- First barrier where a wafer dryer's shaft leaves the wet bowl. A ferrofluid seal behind it must stay dry.
- Datum: the front face of the seal housing.
- Housing bore: 50 mm, 13.5 mm deep. In front, a plate with a 42 mm hole closes it; behind, the ferrofluid seal does. The part may be held between them.
- Rotor hub: 40 mm across, up to 3,000 rpm, reaching 11.5 mm into the bore. Housing and hub are located by the same bearings.
- A gutter in the housing's bore, 9.2 to 11.8 mm deep, drains through a hole at the bottom. Water that gets in must find it, whichever way round the part is fitted.
- Deionized water, hydrogen peroxide, hot nitrogen, 20 to 90 °C; no particles from rubbing.
- 200 a year.

At 3,000 rpm the hub's surface runs at 6.3 m/s, so a rubbing lip would wear and shed particles. This is a labyrinth instead, with at least 0.3 mm of air round the hub. Since housing and hub share their bearings, the gap stays when the drive sways. PTFE stands the chemicals and forgives a brief touch.

It is turned from moulded tube in one chucking: 49.5 mm outside, 41.1 mm bore, 13.3 mm long. It lies between plate and ferrofluid seal and needs no fastener.

It has room to grow. PTFE grows by 0.12 mm per metre and degree, so at 90 °C a part that filled the space, 49.95 mm across and 13.5 mm long, would be 0.31 mm too wide and 0.1 mm too long for its stainless housing. It would push the ferrofluid seal back and creep, and once cold it could lie loose and touch the hub. This one still clears the housing at 90 °C, by 0.14 mm across and 0.1 mm along. In the cold it can lie 0.25 mm off centre, and its bore is wide enough to keep 0.3 mm of air round the hub even there.

Three grooves inside, 45 mm across and 2 mm wide, catch water that creeps along the hub. Six notches, 5 mm wide, are milled 4 mm deep into each end and right through the wall. Those at the rear open the last groove into the gutter. With six, one always lies within 30 degrees of the bottom.

Both ends have them because the part also goes in back to front. Notches in one end only would then lie at the front and reach 4 mm deep, 5.2 mm short of the gutter, and water could run on to the ferrofluid seal. The two ribs between the grooves stay whole.

The model, in OpenSCAD:

```openscad
// Cap seal. A labyrinth round the rotor's hub; however it is turned, and whichever end is in front, a notch drains into the housing's gutter.

$fn = 96;

HUB_D = 40;
HOUSING_FRONT = 222.5;
CARTRIDGE_FRONT = 236;
CAP_SEAL_D = 50;
CAP_PLAY = [0.5, 0.2];  // across, along; at 90 C PTFE outgrows the housing by 0.36 and 0.1
LABYRINTH = [45, 2];  // diameter, width
LABYRINTH_AT = [3.25, 6.75, 10.25];
CAP_NOTCHES = 6;
CAP_NOTCH = [5, 4];  // width, height

eps = 0.01;

// Round z, about these heights.
module ring_groove(d, width, heights) {
    for (z = heights)
        translate([0, 0, z])
            cylinder(d = d, h = width, center = true);
}

// Down from z = 0.
module tube(d, bore, length) {
    translate([0, 0, -length])
        difference() {
            cylinder(d = d, h = length);
            translate([0, 0, -eps])
                cylinder(d = bore, h = length + 2 * eps);
        }
}

module cap() {
    length = CARTRIDGE_FRONT - HOUSING_FRONT - CAP_PLAY[1];

    difference() {
        tube(CAP_SEAL_D - CAP_PLAY[0], HUB_D + 0.6 + CAP_PLAY[0], length);  // clears the hub by 0.3 even off centre
        ring_groove(LABYRINTH[0], LABYRINTH[1], [for (z = LABYRINTH_AT) -z]);
        for (i = [0 : CAP_NOTCHES - 1], z = [-length - eps, -CAP_NOTCH[1]])  // in the rear end and the front end
            rotate([0, 0, i * 360 / CAP_NOTCHES])
                translate([CAP_SEAL_D / 4, -CAP_NOTCH[0] / 2, z])
                    cube([CAP_SEAL_D / 2, CAP_NOTCH[0], CAP_NOTCH[1] + eps]);
    }
}

cap();
```
